The top of a small outrunner motor's rotor joins its shaft, its steel magnet ring and a propeller, and turns at up to 42,000 rpm with 30 mN m and 4 N of lift; 4,000 are made a year. Heights are from the motor's mounting face: the shaft is 2.02 mm in diameter from a collar at 9.3 mm up to 11.9 mm, then a 1.5 mm pilot for the propeller, whose 11.6 mm hub sits on a flat face at 12 mm and takes two M2 screws 5 mm apart; the ring is 18 mm outside and 16.4 mm inside, with its rim at 8.5 mm. Twelve magnets, each spanning 23°, hang inside the ring with their tops at 7.7 mm and must be evenly spaced, and the stator below, 14 mm across with windings up to 8.6 mm round a fixed 6.4 mm bearing tube that ends at 9 mm, needs cooling air.

At 42,000 rpm the ring must run true to the shaft, so the shaft's bore and the spigot for the ring are turned in one chucking. Aluminium 7075-T6 keeps the rotor light and holds the M2 threads.

The bore is 2.00 mm, a 0.02 mm press on the shaft, with a chamfer to lead it in. The spigot is 16.43 mm, a 0.03 mm press in the ring. Its 15 mm bore clears the stator by 0.5 mm all round. Below the magnets' tops it runs on as twelve teeth, 1 mm long, which leave each magnet 24.3° and so space them without a jig.

Twelve milled vents, 2 mm wide, stand outside the 8.6 mm boss and let air through to the windings. The top slopes down from the boss, so the propeller's hub doesn't close them. The standard screw spacing leaves only 0.5 mm between bore and threads, which is the part's weak place.

The model, in CadQuery:

```python
"""Bell. The rotor's top, at its height over the motor's mounting face."""

import cadquery as cq

M2 = 2
TUBE_TOP = 9
BEARING_BORE = 2
STATOR_D = 14
MAGNETS = 12
MAGNET_ARC = 23
BELL_D, RING_WALL, RING_Z, RING_HIGH = 18, 0.8, 3, 5.5
RING_BORE = BELL_D - 2 * RING_WALL
RIM_Z = RING_Z + RING_HIGH
SPIGOT, SPIGOT_BORE, SPIGOT_PRESS, SPIGOT_LEAD = 0.8, 15, 0.03, (0.12, 0.3)  # pressed into the flux ring as far as the rim
COMB, COMB_PLAY = 1, 1.3  # the spigot ends in teeth that space the magnets, each within so many degrees
MAGNET_TOP = RIM_Z - SPIGOT
COMB_Z = MAGNET_TOP - COMB
COLLAR = 0.3
BELL_UNDER = TUBE_TOP + COLLAR
RIM_TOP, CONE_TOP, BELL_TOP, BOSS_D = 9.7, 11.2, 12, 8.6
VENTS, VENT_WIDE, VENT_FROM, VENT_TO = 12, 2, 5.5, 6.4
BORE_BREAK = 0.15
PROP_CIRCLE = 5  # T-mount: two M2, 5 apart, round a 1.5 pilot; the hub has a spare pair across them
PROP_HOLES = [(0, side * PROP_CIRCLE / 2) for side in (1, -1)]


def turned(profile):
    """A half section (radius, height) to revolve about z."""
    return cq.Workplane("XZ").polyline(profile).close()


def ring_sector(inner, outer, low, high, arc):
    """A part of a ring about z that lies evenly about +x."""
    section = turned([(inner, low), (outer, low), (outer, high), (inner, high)])
    return section.revolve(arc, (0, 0, 0), (0, 1, 0)).rotate((0, 0, 0), (0, 0, 1), -arc / 2)


spigot, (lead_deep, lead_long) = (RING_BORE + SPIGOT_PRESS) / 2, SPIGOT_LEAD
magnet_seat = ring_sector(STATOR_D / 2, BELL_D / 2, COMB_Z, MAGNET_TOP, MAGNET_ARC + COMB_PLAY)
prop_holes = cq.Workplane("XY").pushPoints(PROP_HOLES).circle(M2 / 2).extrude(BELL_TOP + 1)
vents = (
    cq.Workplane("XY")
    .polarArray((VENT_FROM + VENT_TO) / 2, 0, 360, VENTS)
    .slot2D(VENT_TO - VENT_FROM + VENT_WIDE, VENT_WIDE)
    .extrude(BELL_TOP)
)

bell = turned([
    (BEARING_BORE / 2 + BORE_BREAK, BELL_UNDER), (SPIGOT_BORE / 2, BELL_UNDER), (SPIGOT_BORE / 2, COMB_Z),
    (spigot - lead_deep, COMB_Z), (spigot, COMB_Z + lead_long), (spigot, RIM_Z), (BELL_D / 2, RIM_Z),
    (BELL_D / 2, RIM_TOP), (BOSS_D / 2, CONE_TOP), (BOSS_D / 2, BELL_TOP),
    (BEARING_BORE / 2, BELL_TOP), (BEARING_BORE / 2, BELL_UNDER + BORE_BREAK),
]).revolve(360, (0, 0, 0), (0, 1, 0))
bell = bell.cut(prop_holes)
for i in range(MAGNETS):
    bell = bell.cut(magnet_seat.rotate((0, 0, 0), (0, 0, 1), i * 360 / MAGNETS))
bell = bell.cut(vents)

result = bell
```
